A circuit breaker stores its closing energy by turning two cams against a spring, by motor or by hand lever. This is their shaft. Stations are in mm to the right of the mechanism's middle plane.

- −21.8 to 21.8: a lever hub of 22.1 mm bore swings on it. While the breaker is closed, it presses on the shaft with about 2,600 N.
- 22 to 28 on both sides: pressed cams, 22 mm bore with 19 mm across flats, both at one angle. Each takes 1,250 N from its roller.
- 28.2 to 40 on both sides: bushes of 18.1 mm bore.
- 40.3 to 58.2: flag cam and ratchet wheel, 18 mm bore with 16 mm across flats.
- 62.4 to 84.4: the hand lever swings on a 15.1 mm bush.
- 119 to 127: limit cam, 15.1 mm bore.
- 127.3 to 135.3 and 146.7 to 154.7: bushes, 15.1 mm bore.
- 141: freewheel, 15 mm bore, key 5 × 3 × 10; up to 26 N m.

Life is 10,000 turns at −20 to 60 °C. We build 1,500 breakers a year, with one shaft each.

The order of the parts along the shaft decides its shape. Its diameters fall from 22 mm in the middle to 18 mm and then about 15 mm, so each part slides over the smaller steps to its own seat. The shaft is 197 mm long, turned from 42CrMo4, ground and blackened.

Milled flats keep the cams and the ratchet wheel from turning on the shaft. The two pairs of cam flats lie in the same planes, which sets both cams at one angle, or half a turn apart: two flats let a cam or the ratchet wheel on either way round. So one flat of each seat and the right face of each part get a mark, and the marks are matched before the part goes on. The left cam's mark looks to the right too, because both cams are the same part and face the same way. Only the freewheel has a keyway, 2 mm deep.

Each cam stands right beside its bush, so the 1,250 N hardly bends the shaft. From its cam the bush sees 1,250 / (18 × 11.8) = 6 MPa. While the breaker is closed, half of the lever hub's 2,600 N comes on top: at most 2,550 / (18 × 11.8) = 12 MPa, which a phosphor bronze bush bears at this slow turning. The hub bends the 22 mm middle with at most 32 × 1,300 × 34 / (π × 22³) = 42 MPa.

Two grooves take clips, one behind the ratchet wheel and one behind the hand lever. The second is the weakest place, because the motor's torque passes through its 12 mm core: 16 × 26,000 / (π × 12³) = 77 MPa, which is low for this steel.

CAD program (build123d, mm):

```python
"""Camshaft."""

from functools import cache
from build123d import *

SIDES = (-1, 1)
END_PLAY = 0.3
PRESS = 0.02
CASE_PITCH = 364
CASES_X = [s * CASE_PITCH / 2 for s in SIDES]
PLATE_T = 4
MECHANISM_X, FRAME_HALF = CASES_X[1], 36
FRAME_OUT = FRAME_HALF + PLATE_T
CAM_X = 22
CAM_T = 6
CAM_SEAT, RATCHET_SEAT, SHAFT_END_D = (22, 19), (18, 16), 15  # diameter, and across the flats
RATCHET_X = 52.2
RATCHET_T = 6
RATCHET_GROOVE = (15, 1.55)
HANDLE_X = 62.4
HANDLE_W = 22
OUTER_X = FRAME_OUT + END_PLAY  # flags and levers just outside the frame
MOTOR_PLATE_X, MOTOR_PLATE_T, MOTOR_GAP = 311, 3, 18
GEARS_X = MOTOR_PLATE_X + MOTOR_PLATE_T + MOTOR_GAP / 2
SHAFT_KEY, KEY_SEAT = (10, 5, 3), SHAFT_END_D / 2 - 2  # DIN 6885-3
CUT = Mode.SUBTRACT


def panes(centres, width, height, mode=Mode.ADD, r=0):
    with Locations(*centres):
        RectangleRounded(width, height, r, mode=mode) if r else Rectangle(width, height, mode=mode)


def polygon_face(points):
    area = sum(a[0] * b[1] - b[0] * a[1] for a, b in zip(points, [*points[1:], points[0]]))
    return Face(Wire.make_polygon(points if area > 0 else points[::-1]))


def turned_steps(start, *steps, bore=0):
    """Revolves (diameter, length) steps about z, upward from start."""
    points, z = [(bore / 2, start)], start
    for d, length in steps:
        points += [(d / 2, z), (d / 2, z + length)]
        z += length
    revolve(Plane.XZ * polygon_face([*points, (bore / 2, z)]), Axis.Z)


HANDLE_SHOULDER, HANDLE_CLIP_X = HANDLE_X - 0.2, HANDLE_X + HANDLE_W + 0.2
CAMSHAFT_FLATS = ((-CAM_X - CAM_T, -CAM_X, CAM_SEAT), (CAM_X, CAM_X + CAM_T, CAM_SEAT), (OUTER_X, HANDLE_SHOULDER, RATCHET_SEAT))


@cache
def make_camshaft():
    """From the middle outward: seat of the trip lever, flats for the cams, journals, flats and clip groove for the ratchet, and the end for handle and motor."""
    cam_end, ratchet_end, shoulder, groove, end = CAM_X + CAM_T, RATCHET_X + RATCHET_T, HANDLE_SHOULDER, 1.35, 157
    with BuildPart() as shaft:
        turned_steps(-FRAME_OUT, (RATCHET_SEAT[0], FRAME_OUT - cam_end), (CAM_SEAT[0], 2 * cam_end), (RATCHET_SEAT[0], ratchet_end - cam_end),
                     RATCHET_GROOVE, (RATCHET_SEAT[0], shoulder - ratchet_end - RATCHET_GROOVE[1]),
                     (SHAFT_END_D, HANDLE_CLIP_X - shoulder), (12, groove), (SHAFT_END_D + PRESS, end - HANDLE_CLIP_X - groove))
        chamfer([shaft.edges().sort_by(Axis.Z)[k] for k in (0, -1)], 0.5)
        for z0, z1, (d, flats) in CAMSHAFT_FLATS:
            with BuildSketch(Plane.XY.offset(z0)):
                panes([(0, s * (flats / 2 + 2)) for s in SIDES], d, 4)
            extrude(amount=z1 - z0, mode=CUT)
        with BuildSketch(Plane.ZX.offset(KEY_SEAT)):
            with Locations((GEARS_X - MECHANISM_X, 0)):
                SlotOverall(*SHAFT_KEY[:2])
        extrude(amount=SHAFT_KEY[2], mode=CUT)
    return shaft.part


result = make_camshaft()
```
